Pickers set an open carton on a cart's flat tray, often without looking. Four equal parts, one at each side, should guide it into place and keep it there while the cart drives.

- Carton: 350 x 420 mm, up to 50 kg, corrugated card, standing on a 3 mm mat. Allow 5 to 10 mm of play at each side.
- Fixing: M4 threads in the tray, two to a side, 230 mm apart and 20 mm outside the carton's face. Screws come from above.
- Load: 75 N from the carton as the cart brakes at 1.5 m/s², and knocks during loading.
- Hands must reach the carton's lower edge at the middle of each side.
- No sharp edge may face the card or a hand.
- Yearly need: 800.

An angle of 2 mm aluminium sheet does the job, with its wall open at the middle for the hands. The foot, 250 x 23 mm, lies outside the pocket with its two screws, and the wall rises 14 mm with a smooth face toward the card. Screw holes 12 mm behind that face leave 8 mm of play to the carton.

For loading, two ears continue the wall upward for 16 mm and lean out by 25 degrees. Each opens the pocket by 6.8 mm at the top, so a carton may come down nearly 15 mm off centre and still slide in. Between the ears the wall and its bend are cut away over 90 mm, down to the flat foot. The carton's lower edge lies 3 mm up on its mat, 1 mm above the foot's top, so fingers reach it over the foot. A low wall wouldn't do: it would end where the ears' bends begin, 13 mm up, and leave the edge 10 mm down a gap of 8 mm, too narrow for fingers. The opening's edges are deburred, since hands pass them.

The braking load is slight: 75 N at the top of the wall is 75 x 14 / 107 = 10 MPa over the 160 mm that the opening leaves. The sheet is chosen for knocks. Ears and wall have rounded corners. Laser cutting and folding suit 800 a year without a press tool.

The part in build123d (millimetres):

```python
"""Carton stop. Stands along x with its foot toward -y; between its ears the wall is open down to the foot, for the hands."""

from math import cos, radians, sin, tan
from build123d import *

TRAY_SHEET = 2
STOP_HIGH, STOP_FOOT, STOP_LONG, STOP_SCREW, STOP_BACK = 14, 23, 250, 115, 12
STOP_EAR, STOP_EAR_LONG, STOP_FLARE = (45, 105), 16, 25  # two ears on each stop lean out and lead the carton in
CLEAR = {3: 3.4, 4: 4.5, 5: 5.5, 6: 6.6, 8: 9}
Z = Vector(0, 0, 1)
SIDES = (1, -1)


def holes(diameter, places, depth=12):
    """Holes from each place, depth along its -z."""
    with Locations(*[place * Pos(0, 0, -depth / 2) for place in places]):
        Hole(diameter / 2, depth / 2)


def normal_of(ring):
    return sum((a.cross(b) for a, b in zip(ring, ring[1:] + ring[:1])), Vector()).normalized()


def set_back(ring, by):
    """The polygon with each edge moved inward by its own distance."""
    up, count = normal_of(ring), len(ring)
    ways = [(ring[(k + 1) % count] - ring[k]).normalized() for k in range(count)]
    return [ring[k] + (ways[k] * by[k - 1] - ways[k - 1] * by[k]) / ways[k - 1].cross(ways[k]).dot(up) for k in range(count)]


def flange(a, b, way, depth, gap=0, corner=3):
    """A flange on the edge a b, gap short of each end, with round outer corners."""
    a, b = Vector(a), Vector(b)
    short = (b - a).normalized() * gap
    return [a + short, b - short, (*(b - short + way * depth), corner), (*(a + short + way * depth), corner)]


def folded(thickness, toward, *facets, radius=None):
    """Sheet metal through flat facets. The metal lies toward that side of the first facet; each later one hangs by its
    first edge on an earlier one, with a bend of the inside radius. A fourth number on a corner rounds it."""
    rings = [[Vector(*tuple(p)[:3]) for p in facet] for facet in facets]
    first = normal_of(rings[0])
    bare = [-first if first.dot(toward) > 0 else first]
    backs, bends = [[0] * len(ring) for ring in rings], []
    for child, ring in enumerate(rings[1:], 1):
        middle, hinge = (ring[0] + ring[1]) / 2, (ring[1] - ring[0]).normalized()
        parent, k, a, b = next((i, k, a, b) for i, r in enumerate(rings[:child]) for k, (a, b) in enumerate(zip(r, r[1:] + r[:1]))
                               if (middle - a).length + (middle - b).length < (b - a).length + 1e-6)
        out, on = (b - a).normalized().cross(normal_of(rings[parent])), normal_of(ring).cross(hinge)
        angle, about, outside = out.get_angle(on), out.cross(on).normalized(), on.dot(bare[parent]) < 0
        reach = (radius or thickness) + thickness * outside
        backs[parent][k] = backs[child][0] = reach * tan(radians(angle / 2))
        bare.append(bare[parent].rotate(Axis((0, 0, 0), about), angle))
        bends.append((parent, k, child, angle, about, bare[parent] * (-reach if outside else reach)))
    rings = [set_back(ring, by) for ring, by in zip(rings, backs)]
    solids = []
    for facet, ring, side in zip(facets, rings, bare):
        face = Face(Wire.make_polygon(ring))
        for given, corner in zip(facet, ring):
            if len(tuple(given)) > 3 and given[3]:
                face = face.fillet_2d(given[3], [face.vertices().sort_by_distance(corner)[0]])
        solids.append(Solid.extrude(face, side * -thickness))
    for parent, k, child, angle, about, to_centre in bends:
        a, b = rings[parent][k], rings[parent][(k + 1) % len(rings[parent])]
        way, metal = (b - a).normalized(), bare[parent] * -thickness
        start, end = sorted((p - a).dot(way) for p in rings[child][:2])
        p, q = a + way * max(start, 0), a + way * min(end, (b - a).length)
        solids.append(Solid.revolve(Face(Wire.make_polygon([p, q, q + metal, p + metal])), angle, Axis(p + to_centre, about)))
    return solids[0].fuse(*solids[1:], tol=1e-4).clean() if bends else solids[0]


half, lean = STOP_LONG / 2, Vector(0, -sin(radians(STOP_FLARE)), cos(radians(STOP_FLARE)))
with BuildPart() as stop:
    add(folded(TRAY_SHEET, Z, [(-half, 0, 0), (half, 0, 0), (half, -STOP_FOOT, 0, 4), (-half, -STOP_FOOT, 0, 4)],
               *[[(s * STOP_EAR[0], 0, 0), (s * half, 0, 0), (s * half, 0, STOP_HIGH, 5), (s * STOP_EAR[0], 0, STOP_HIGH)] for s in SIDES],
               *[flange(*[(s * x, 0, STOP_HIGH) for x in STOP_EAR], lean, STOP_EAR_LONG, corner=8) for s in SIDES]))
    holes(CLEAR[4], [Pos(s * STOP_SCREW, -STOP_BACK, TRAY_SHEET) for s in SIDES])

result = stop.part
```
